This is the upper bar of the parallelogram that lifts a monitor, and the visible top of the arm. Datum: its rear pivot axis, with the bar level. The rear knuckle is 29 mm wide over its bushes and the front one, 250 mm ahead, is 22 mm. The 8 mm pins are fixed in the bar; at the rear, a spring's end moves between the bushes, so nothing may cross the middle 15 mm. A gas spring's eye, 5 mm thick on a 6 mm pin, pushes forward at 205 mm ahead and 4.5 mm up with up to 1.24 kN. The front knuckle pulls forward with 0.39 kN and down with about 100 N. A second link, 46 mm wide, nests inside from below and rises to 9.4 mm above the axis. The bar must stop its own downward swing at 36°, on a flat nose 8.5 mm ahead of the axis, and leave a hex key access to a screw 11 mm behind it. Output is 50,000 a year.

It has to cover a link 46 mm wide and hold three sets of pins, so it is an arched shell open below, 51.6 mm wide at its shoulders with 2.6 mm walls. Die-cast in aluminium A380, it needs draft but no slide: the shell, ears, ribs, scoop and notch all draw straight up or down, and the pin holes are drilled and reamed in line.

At the rear, thick ears hold two separate 8 mm stub pins, which leaves the middle free. Beside them, cast ribs land on the knuckle's nose at 36° down. The roof is scooped and notched there for the hex key.

The spring's pin sits in two short ribs close to its eye, so it is hardly bent. It goes in from one side, through a 6.2 mm hole in the flank. Two 3 mm ribs run back from the front ears past that hole and carry the front knuckle's pull into the shell.

All pins are held by press fit alone.

CAD program (FreeCAD, mm):

```python
"""Beam."""

import FreeCAD as App
import Part
from FreeCAD import Vector
from math import cos, radians, sin, tan

X, Y, Z = Vector(1, 0, 0), Vector(0, 1, 0), Vector(0, 0, 1)
DRAFT = 1
LEAN = tan(radians(DRAFT))
RIB = 3
DOWEL_FIT = 0.02
FAR = 400
BAR_L = 250
DOWN = -36
STOP_REACH = (11, 18)
PIN_D = 8
BUSH_FLANGE = 1
SIDE_PLAY = 0.3
EYE_R = 8.5
BOSS_R = 8
ELBOW_HALF, FRONT_HALF, STUB_Y, STUB_L = 13.5, 10, 8, 14  # the beam turns on two stubs, and the gas spring's eye rises between them
STRUT_PIN = (205, 4.5)
STRUT_PIN_D = 6
STRUT_EYE_T = 5
SLOT_HALF = 7.5
BEAM_HALF, BEAM_WALL, BEAM_FLAT, BEAM_BEVEL, BEAM_CROWN = 25.8, 2.6, 17, 5, 1.2
ARCH_X, ARCH_Z, ARCH_R = 117, 18.5, 1740
BEAM_LOWER = [(-39, -9, 3), (-28.5, -31, 2), (40, -13, 400), (150, 1, 1200), (253, 4.6)]
BEAM_UPPER = [(251, 24), (8, 19.5), (-14, 9, 10)]
SCOOP_R, SCOOP_Z, SCOOP_RISE, NOTCH_X = 28, 11.1, 8.2, 0
TIE_X, TIE_Z = 140, -3  # two ribs run on from the front ears and carry the beam's pull past the strut pin's hole in its flank
WEB_HALF = 19.9
WEB_T = 2.8


def outline(points, axis, origin):
    """A polygon of (x, y) or (x, y, corner radius), drawn upright with its x along the axis."""
    corners = [origin + axis * p[0] + Z * p[1] for p in points]
    bends = []
    for i, corner in enumerate(corners):
        radius = sum(points[i][2:])
        if not radius:
            bends.append([corner])
            continue
        back = (corners[i - 1] - corner).normalize()
        ahead = (corners[(i + 1) % len(corners)] - corner).normalize()
        half_angle = back.getAngle(ahead) / 2
        trim = radius / tan(half_angle)
        middle = corner + (back + ahead).normalize() * (radius / sin(half_angle) - radius)
        bends.append([corner + back * trim, middle, corner + ahead * trim])
    edges = []
    for bend, following in zip(bends, bends[1:] + bends[:1]):
        if len(bend) == 3:
            edges.append(Part.Arc(*bend).toShape())
        edges.append(Part.LineSegment(bend[-1], following[0]).toShape())
    return Part.Wire(edges)


def symmetric(half):
    """An outline from its half at +x."""
    return half + [(-p[0], *p[1:]) for p in half[::-1] if p[0]]


def across(points, y0=-FAR, y1=FAR):
    """A side outline (x, z), extruded from y0 to y1."""
    return Part.Face(outline(points, X, Vector(0, y0, 0))).extrude(Y * (y1 - y0))


def along(half):
    """A bar along x, from the half (y, z) of its symmetric section."""
    return Part.Face(outline(symmetric(half), Y, Vector(-FAR, 0, 0))).extrude(X * (2 * FAR))


def drafted(half, way=1, z=0):
    """A slab along x, 2 x half wide at height z, that narrows upward (way 1) or downward (-1)."""
    return along([(half + way * 60 * LEAN, z - 60), (half - way * 60 * LEAN, z + 60)])


def turned(points):
    """An outline (r, z), revolved about z."""
    return Part.Face(outline(points, X, Vector())).revolve(Vector(), Z, 360)


def pilot(d, depth, kind):
    """Diameter and depth of the drill that goes before a reamer."""
    return (round(d - 0.2, 1), depth + 0.6) if kind == "ream" else (d, depth)


def drill(part, bores):
    """Cuts holes, with their drill points, from the part."""
    for at, direction, bore_d, bore_depth, kind in bores:
        d, depth = pilot(bore_d, bore_depth, kind)
        steps = [(bore_d / 2, bore_depth)] + [(d / 2, bore_depth), (d / 2, depth)] * (kind != "drill")
        hole = turned([(0, 0), (bore_d / 2, 0), *steps, (0, depth + d / 2 / tan(radians(59)))])
        hole.Placement = App.Placement(Vector(*at), App.Rotation(Z, Vector(*direction)))
        part = part.cut(hole)
    return part


def cross_bore(x, z, d, y0, y1, kind="ream"):
    return (x, y0, z), (0, -1, 0), d, y0 - y1, kind


def rotated(x, z, angle):
    return x * cos(radians(angle)) - z * sin(radians(angle)), x * sin(radians(angle)) + z * cos(radians(angle))


PIN_SEAT, STRUT_PIN_SEAT = PIN_D - DOWEL_FIT, STRUT_PIN_D - DOWEL_FIT


def arch(wall=0):
    """The beam's bevelled section, lofted along its arch and scooped for the hex key; with wall, the room inside."""
    half, shoulder = BEAM_HALF - wall, ARCH_Z - BEAM_BEVEL - 0.58 * wall
    side = [(half + 60 * LEAN, shoulder - 60), (half, shoulder, 3 - wall / 2), (BEAM_FLAT - 0.26 * wall, ARCH_Z - wall, 4 - wall)]
    centre = Vector(ARCH_X, 0, ARCH_Z - ARCH_R)
    section = outline(symmetric(side + [(0, ARCH_Z + 1.6 * BEAM_CROWN - wall, 100)]), Y, Vector(ARCH_X, 0, 0))
    body = Part.makeLoft([section.rotated(centre, Y, angle) for angle in (-6, 0, 6)], True, False, False, 8)
    scoop = Part.makeCylinder(SCOOP_R + wall, 160, Vector(-80, 0, SCOOP_R), X)
    scoop = scoop.rotated(Vector(), Y, -SCOOP_RISE).translated(Vector(0, 0, SCOOP_Z))
    return body.cut(scoop)


def stop_face(angle, way):
    """The ends of a face that lands on the elbow's nose, above (way 1) or below (-1) a link's pivot, at that rise of the link."""
    return [rotated(EYE_R, way * reach, -angle) for reach in STOP_REACH]


REAR_FACE, FRONT_FACE = (half + BUSH_FLANGE + SIDE_PLAY for half in (ELBOW_HALF, FRONT_HALF))
BEAM_BORES = [cross_bore(0, 0, PIN_SEAT, BEAM_HALF + 1, -STUB_Y - STUB_L), cross_bore(BAR_L, 0, PIN_SEAT, WEB_HALF - 2, -WEB_HALF + 2),
              cross_bore(*STRUT_PIN, STRUT_PIN_D + 0.2, BEAM_HALF + 1, FRONT_FACE, "drill"),  # the pin passes freely through flank and rib
              cross_bore(*STRUT_PIN, STRUT_PIN_SEAT, BEAM_HALF + 1, -9.5)]

(x, z), roof, nose, ear = STRUT_PIN, ARCH_Z + 2, BAR_L + BOSS_R, WEB_HALF - WEB_T - 0.7
heel, toe = stop_face(DOWN, -1)
inside = [  # side outline, inner and outer face of each pair of ears and ribs
    ([(-BOSS_R - 1, roof), (-BOSS_R, -BOSS_R, BOSS_R - 0.2), (BOSS_R - 3, -BOSS_R, BOSS_R), (BOSS_R + 40, roof)], REAR_FACE, REAR_FACE + 4),
    ([(-BOSS_R - 0.5, roof), (-BOSS_R + 0.5, -BOSS_R + 0.5, BOSS_R - 1), (BOSS_R - 0.5, -BOSS_R + 0.5, BOSS_R - 1), (BOSS_R + 0.5, roof)], REAR_FACE + 2, BEAM_HALF),
    ([heel, toe, (toe[0] + 5, toe[1]), (toe[0] + 46, roof), (heel[0] - 0.5, roof)], SLOT_HALF + 1, ELBOW_HALF - 1),
    ([(x - 11, roof), (x - 6, z - 6.5, 6), (x + 6, z - 6.5, 8), (x + 28, roof)], STRUT_EYE_T / 2 + 0.45, 8),
    ([(BAR_L - 40, roof), (BAR_L - 6, -BOSS_R, 9), (nose, -BOSS_R, BOSS_R), (nose + 0.3, BEAM_LOWER[-1][1] + 0.5), (BAR_L + 3, 10), (BAR_L + 2, roof)],
     FRONT_FACE, ear),
    ([(TIE_X, roof), (x - 12, TIE_Z, 60), (BAR_L, TIE_Z), (BAR_L, roof)], ear - RIB, ear)]

pairs = [across(points).common(drafted(outer, -1)).cut(drafted(inner)) for points, inner, outer in inside]
lugs = pairs[0]
for pair in pairs[1:]:
    lugs = lugs.fuse(pair).removeSplitter()
lugs = lugs.common(arch(BEAM_WALL / 2))
lugs = lugs.common(across([BEAM_LOWER[0][:2], (0, -40), (FAR, -40), (FAR, roof), *BEAM_UPPER[1:]]))

notch = across([(-40, 0), (NOTCH_X, 0), (NOTCH_X, roof), (-40, roof)]).common(drafted(REAR_FACE - 0.2))

beam = arch().cut(arch(BEAM_WALL)).cut(notch)
beam = beam.common(across(BEAM_LOWER + BEAM_UPPER))
beam = beam.fuse(lugs).removeSplitter()
beam = drill(beam, BEAM_BORES)

result = beam
Part.show(result)
```
